When a tow tractor's battery has rolled in from the side, this plate closes the foot of the opening. It stands on a 15 mm thick sill, flush with the frame's side, between a pillar at the front and open space at the rear; the rear bulkhead's edge lies behind it, 312 to 327 mm from the pillar. A 6 mm tongue, 308 mm long, is fixed to its inner face, reaches 67 mm above the sill and drops 61 mm behind it. The 300 kg battery leans on that tongue with up to 710 N in a bend. Staff lift plate and tongue out by hand at each battery change, often in gloves and without tools. The fleet needs 300 a year.

Nothing is bolted, so weight and the tongue must hold the plate in place. I cut it by laser from 15 mm S235. That is the sill's own thickness, so the side stays flush, and the plate weighs about 5.5 kg. With the tongue's 1.9 kg, staff lift 7.4 kg: enough to sit firmly and still easy to lift.

It is 336 mm long and 147 mm high. It starts 3 mm from the pillar, so that it drops in without jamming, and reaches 339 mm, past the rear bulkhead's edge, which backs it up.

The battery's 710 N goes through the tongue to the back of the sill. The thick plate keeps the tongue straight between its welds.

A slot of 100 x 26 mm takes the fingertips of a gloved hand. It lies near the middle of the length and above mid-height, so the plate hangs upright when lifted. Corners are rounded by 8 mm, and the plate is powder coated after welding.

CAD program (CadQuery, mm):

```python
"""Retainer. x runs to the rear, with the pillar at 703; y runs up, with the sill's top at 228; z is the thickness."""

import cadquery as cq

PLATE = 15
BAY_Y = 703
BAY_SILL = 228
RETAINER_TOP, RETAINER_END = 375, 1042

plate = (
    cq.Workplane("XY", origin=(BAY_Y + 3, BAY_SILL, 0))
    .box(RETAINER_END - BAY_Y - 3, RETAINER_TOP - BAY_SILL, PLATE, centered=False)
    .edges("|Z")
    .fillet(8)
)
hand_hole = cq.Workplane("XY", origin=(885, 322, 0)).slot2D(100, 26).extrude(PLATE)  # hand hole

result = plate.cut(hand_hole)
```
